- Input gear of a planetary reducer in a powered arm support. A belt wheel drives it.
- Datum: the gear axis, and the lower face of the planets at z = 0.
- Three planets of module 0.7, 27 teeth and 4.7 mm width run round it, at 15.75 mm from the axis.
- Two ball bearings, 10 × 15 × 4 mm, fill z = 5.2 to 13.2.
- The belt wheel's web lies at z = 14.5 to 17.8. Its hole is a hexagon, 8 mm across flats.
- A fixed 3 mm rod stands in the axis and carries a magnet cup 5 mm across. The gear must lift off over the cup for service.
- Peak torque is 1.84 N m, at up to 960 rpm, in both directions and in grease.
- 400 a year.

Centre distance and planets call for 18 teeth. At peak each mesh carries 1.84 / (3 × 0.0063) = 97 N, about 96 MPa at the tooth root. Wear over years of reversing matters more, so the gear is case-hardened 16MnCr5.

Gear, bearing journal and wheel seat are one turned piece, with no joint between them to work loose. Everything beyond the teeth stays under their 10.85 mm root circle, so the hob runs out freely. A 10.8 mm collar sets the lower bearing's place, and the 10 mm journal is ground after hardening.

The end is milled to a hexagon of 8.03 mm across flats, which presses into the belt wheel without play. It needs no key or screw in a wall this thin.

The bore is 5.5 mm and passes the 5 mm cup with 0.25 mm all round. Even at the hexagon, twisting gives only about 24 MPa.

The part in FreeCAD (millimetres):

```python
"""Fast sun, the reducer's input gear. The planets' lower face, z = 0 in the brief, lies at z = 21.4 here."""

import math
import FreeCAD as App
import Part
from FreeCAD import Vector

MODULE = 0.7
SUN_TEETH = 18
BACKLASH = 0.06
RING_TOP = 26.5
FAST_Z = (21.4, 26.1)
TANG_AF = 8
PRESS = 0.03
INPUT_BEARING = (10, 15, 4)
WHEEL_WEB = (35.9, 39.2)


def polar(r, angle, z):
    return Vector(r * math.cos(math.radians(angle)), r * math.sin(math.radians(angle)), z)


def flank(teeth, thickness, radii):
    """Points (radius, angle from the tooth's middle) on an involute flank of 20 degrees."""
    base = MODULE * teeth / 2 * math.cos(math.radians(20))

    def inv(r):
        a = math.acos(min(base / r, 1))
        return math.tan(a) - a

    return [(r, math.degrees(thickness / (MODULE * teeth) + inv(MODULE * teeth / 2) - inv(r))) for r in radii]


def toothed(teeth, z):
    """The outline of a gear with a tooth on +X."""
    pitch = MODULE * teeth / 2
    low, high = pitch - 1.25 * MODULE, pitch + MODULE
    start = pitch * math.cos(math.radians(20))
    side = flank(teeth, math.pi * MODULE / 2 - BACKLASH, (start, (start + high) / 2, high))
    foot = side[0][1]
    edges = []
    for k in range(teeth):
        def at(r, a):
            return polar(r, a + 360 * k / teeth, z)

        up = [at(r, -a) for r, a in side]
        down = [at(r, a) for r, a in side[::-1]]
        root = [at(low, foot), at(low, 180 / teeth), at(low, 360 / teeth - foot)]
        edges += [
            Part.Arc(*up).toShape(),
            Part.Arc(up[-1], at(high, 0), down[0]).toShape(),
            Part.Arc(*down).toShape(),
            Part.LineSegment(down[-1], root[0]).toShape(),
            Part.Arc(*root).toShape(),
            Part.LineSegment(root[-1], at(start, 360 / teeth - foot)).toShape(),
        ]
    return Part.Face(Part.Wire(edges))


SUN_R = MODULE * (SUN_TEETH + 2) / 2
TANG_R = 4.75  # turned round, before its flats are milled
INPUT_Z = RING_TOP + 0.1
BORE_R = 2.75

# The teeth, with their tips chamfered at the lower end
height = FAST_Z[1] - FAST_Z[0]
gear = toothed(SUN_TEETH, FAST_Z[0]).extrude(Vector(0, 0, height))
gear = gear.common(Part.makeCone(SUN_R - 0.3, SUN_R - 0.3 + height, height, Vector(0, 0, FAST_Z[0])))

# The shoulder and the seat of the input bearing
shoulder = Part.makeCylinder(5.4, INPUT_Z - FAST_Z[1], Vector(0, 0, FAST_Z[1]))
seat = Part.makeCylinder(INPUT_BEARING[0] / 2, WHEEL_WEB[0] - 0.3 - INPUT_Z, Vector(0, 0, INPUT_Z))
seat_end = Part.makeCone(INPUT_BEARING[0] / 2, TANG_R, 0.3, Vector(0, 0, WHEEL_WEB[0] - 0.3))

# The hexagon that is pressed into a broached hole
corner_r = (TANG_AF + PRESS) / 2 / math.cos(math.radians(30))
corners = [polar(corner_r, 60 * k, WHEEL_WEB[0]) for k in range(6)]
tang = Part.Face(Part.makePolygon(corners + corners[:1])).extrude(Vector(0, 0, WHEEL_WEB[1] - WHEEL_WEB[0]))

sun = gear.multiFuse([shoulder, seat, seat_end, tang]).removeSplitter()
sun = sun.cut(Part.makeCylinder(BORE_R, WHEEL_WEB[1] - FAST_Z[0] + 2, Vector(0, 0, FAST_Z[0] - 1)))

result = sun
Part.show(result)
```
